Where a robot's forearm turns in its elbow, a lip seal must keep out dust and splashed water. Design the piece that holds the seal. Distances are from the elbow's front face, towards the forearm.

- Elbow: collar Ø104 with a bore of Ø86, six M3 threads on Ø97.
- Seal: 80 × 90 × 5 mm, running on the reducer's Ø80 outside, which turns with the forearm at 337°/s.
- Forearm: its flange, also Ø104, starts at 14 mm. Nothing that stands still may touch it, screw heads (3 mm high) included.
- To set the joint's zero, a 6 mm pin is laid parallel to the axis across this piece and the forearm's flange, its centre at radius 52. At zero, the forearm's groove for it lies midway between two of the elbow's threads.
- The piece is in plain view.
- Yearly need: 500.

The seal has to run true to the reducer, so its seat and the spigot that centres the piece should be turned together. I turn the ring off 6061-T6 tube, which wastes little metal, and anodise it black because it is seen.

A spigot 2 mm long enters the elbow's Ø86 bore. The flange above it is Ø104 like the collar, and 8 mm thick. It is bedded on the collar in liquid gasket, because water would creep through a dry joint. The seal's seat is Ø90 and 5 mm deep, with a shoulder beneath it. The Ø82 bore there clears the turning reducer by 1 mm.

With 3 mm screw heads the stack reaches 11 mm, which leaves 3 mm to the forearm. The six 3.4 mm holes keep 1.8 mm of wall to the seal's seat.

A round-bottomed groove, 6 mm wide and 3.5 mm long, opens at the rim for the setting pin. It lies midway between two screws and leaves 4 mm of metal outside the seal.

The part in FreeCAD (millimetres):

```python
"""Seal ring."""

import math
import FreeCAD as App
import Part
from FreeCAD import Vector

LEAD = 0.5
WIDE_FIT = 0.12  # play in a milled seat
CLEARANCE = {3: 3.4, 4: 4.5, 5: 5.5, 6: 6.6, 8: 9, 10: 11}
HOLLOW_17_D = 80  # J4
ZERO_HOLE = 6
COLLAR, SEAL_RING, SEAL_RING_PCD, J4_SEAL = 104, 8, 97, (80, 90, 5)


def polar(radius, angle):
    return radius * math.cos(math.radians(angle)), radius * math.sin(math.radians(angle))


def bolt_circle(pcd, count):
    return [polar(pcd / 2, 180 / count + 360 * k / count) for k in range(count)]


SEAL_RING_SCREWS = bolt_circle(SEAL_RING_PCD, 6)
WELL = HOLLOW_17_D + 6


def chamfered(points):
    """Points (radius, z) of a half section whose corners may be (radius, z, chamfer)."""
    found = []
    for k, point in enumerate(points):
        here = complex(*point[:2])
        ways = [complex(*points[n % len(points)][:2]) - here for n in (k - 1, k + 1)]
        found += [here + way / abs(way) * point[2] for way in ways] if len(point) > 2 else [here]
    return [(round(p.real, 3), round(p.imag, 3)) for p in found]


def spigot(d):
    """Radius of a turned spigot that slips into a milled seat of d."""
    return (d - WIDE_FIT) / 2


SEAL_RING_SECTION = chamfered([
    (J4_SEAL[0] / 2 + 1, -2), (spigot(WELL), -2, LEAD), (spigot(WELL), 0), (COLLAR / 2, 0, 0.3), (COLLAR / 2, SEAL_RING, LEAD),
    (J4_SEAL[1] / 2, SEAL_RING, LEAD), (J4_SEAL[1] / 2, SEAL_RING - J4_SEAL[2]), (J4_SEAL[0] / 2 + 1, SEAL_RING - J4_SEAL[2])])
RING_GROOVE = 3.5

points = [Vector(r, 0, z) for r, z in SEAL_RING_SECTION]
profile = Part.Face(Part.makePolygon(points + points[:1]))
ring = profile.revolve(Vector(0, 0, 0), Vector(0, 0, 1), 360)

# a round-bottomed groove for a pin whose axis lies on the rim
groove = Part.makeCylinder(ZERO_HOLE / 2, RING_GROOVE, Vector(-COLLAR / 2, 0, SEAL_RING - RING_GROOVE))
holes = [Part.makeCylinder(CLEARANCE[3] / 2, SEAL_RING, Vector(x, y, 0)) for x, y in SEAL_RING_SCREWS]

result = ring.cut([groove] + holes)
Part.show(result)
```
